The forearm of a desktop robot ends in a servo that tilts the wrist. Design the piece that joins servo and forearm bar in one line. Measure from the bar's end face, forward along the arm.

- Bar: 20 mm square, M5 nuts in its left and right slots at -12.5 and -26.5 mm.
- Servo: 34 mm across the arm, 28.5 mm high, rear face at 2.25 mm, output axis across the arm at 37.5 mm. M2.5 threads on its left and right faces at 5.5 mm, 11 mm above and below the centre line.
- A lead leaves the bar's upper slot near -6.5 mm, with a 9.5 x 3.8 mm plug on it.
- With the wrist folded right down, an edge of the next unit stops 25.4 mm behind the output axis and 18.5 mm below the centre line. It must not touch.
- Torque at stall is 1.5 N m. The case may reach 60 °C.
- Quantity: 120 a year, no moulds.

I print this in PETG, standing on the bar's mouth with the servo's pocket up. Both pockets then have upright walls, and the 2.25 mm floor between them bridges the 20.3 mm bore, so no support is needed.

The bar sits 38 mm deep, held by four M5 screws. The servo sits 10.25 mm deep, held by two M2.5 screws a side, 22 mm apart. At stall each of the four would carry 1.5 / (2 x 0.022) = 34 N without help from the pocket.

From the side the piece tapers with what it holds, from 28.6 mm high near the bar's mouth to 35.6 mm round the servo, where 3.4 mm of wall remain above and below. The front rim is bevelled to 31 mm because of the folded wrist. The bevel leaves 1.9 mm to that edge; a square rim would leave about 0.7 mm. A 12 mm hole passes the plug.

The part in CadQuery (millimetres):

```python
"""Wrist socket. Holds the pitch servo in line with the forearm's bar.

x runs forward from the elbow's axis, so the bar's end face lies at x = 112.5; y runs across the arm and z up.
"""

import cadquery as cq

FOREARM = 150
FIT = 0.15  # a side, round a bar or a servo in a print
LEAD_IN = 0.6
CLEAR = {2: 2.4, 2.5: 2.9, 3: 3.4, 4: 4.5, 5: 5.5}  # clearance holes
SERVO_L, SERVO_W, SERVO_H = 46.5, 28.5, 34
SERVO_NOSE = 11.25
SERVO_TAIL = SERVO_L - SERVO_NOSE
SERVO_MID = SERVO_NOSE - SERVO_L / 2
CORNER_HOLES = [(SERVO_MID + x, y) for x in (20, -20) for y in (11, -11)]
BAR = 20
FORE_BAR_END = 112.5
BEVEL, CABLE_HOLE = 3, 12  # the hole passes a bus plug
LINK_SCREW_TIP = 4.5
LINK_HEAD_BORE = 10
SOCKET_SCREW_L = 14
SOCKET_WIDE = 43
WRIST_MOUTH, WRIST_RIM = 74.5, 125
WRIST_HALF_SIDE = [(WRIST_MOUTH, 11.3), (77.5, 14.3), (108, 17.8), (122.5, 17.8), (WRIST_RIM, 15.5)]
WRIST_SCREWS, WRIST_CABLE = (86, 100), 106


def mirrored(half):
    """A closed outline from its half above the x axis."""
    return half + [(x, -y) for x, y in reversed(half)]


def pocket(mouth, wide, high, deep, lead_in=LEAD_IN):
    """The room of a rectangular pocket with a lead-in; the mouth's normal points into the piece."""
    flare = cq.Workplane(mouth).rect(wide + 2 * lead_in, high + 2 * lead_in).extrude(lead_in, taper=45)
    return flare.union(cq.Workplane(mouth).rect(wide, high).extrude(deep))


def link_screw_holes(stations, wide, length):
    """The room of the M5 screws that reach the bar's side slots, with their counterbores."""
    points = [(x, 0) for x in stations]
    shanks = cq.Workplane("XZ").pushPoints(points).circle(CLEAR[5] / 2).extrude(wide / 2, both=True)
    heads = (
        cq.Workplane("XZ")
        .workplane(offset=LINK_SCREW_TIP + length)
        .pushPoints(points)
        .circle(LINK_HEAD_BORE / 2)
        .extrude(wide / 2)
    )
    return shanks.union(heads).union(heads.mirror("XZ"))


bar_mouth = cq.Plane(origin=(WRIST_MOUTH, 0, 0), xDir=(0, 1, 0), normal=(1, 0, 0))
servo_mouth = cq.Plane(origin=(WRIST_RIM, 0, 0), xDir=(0, 1, 0), normal=(-1, 0, 0))

socket = (
    cq.Workplane("XZ")
    .polyline(mirrored(WRIST_HALF_SIDE))
    .close()
    .extrude(SOCKET_WIDE / 2, both=True)
    .faces("|Y")
    .edges()
    .chamfer(BEVEL)
    .cut(pocket(bar_mouth, BAR + 2 * FIT, BAR + 2 * FIT, FORE_BAR_END - WRIST_MOUTH))
    .cut(pocket(servo_mouth, SERVO_H + 2 * FIT, SERVO_W + 2 * FIT, WRIST_RIM - FOREARM + SERVO_TAIL))
    .cut(link_screw_holes(WRIST_SCREWS, SOCKET_WIDE, SOCKET_SCREW_L))
    .copyWorkplane(cq.Workplane("XZ", origin=(0, -SOCKET_WIDE / 2, 0)))
    .pushPoints([(FOREARM + x, y) for x, y in CORNER_HOLES[2:]])
    .hole(CLEAR[2.5])
    .copyWorkplane(cq.Workplane("XY", origin=(0, 0, SOCKET_WIDE / 2)))
    .pushPoints([(WRIST_CABLE, 0)])
    .hole(CABLE_HOLE)
)

result = socket
```
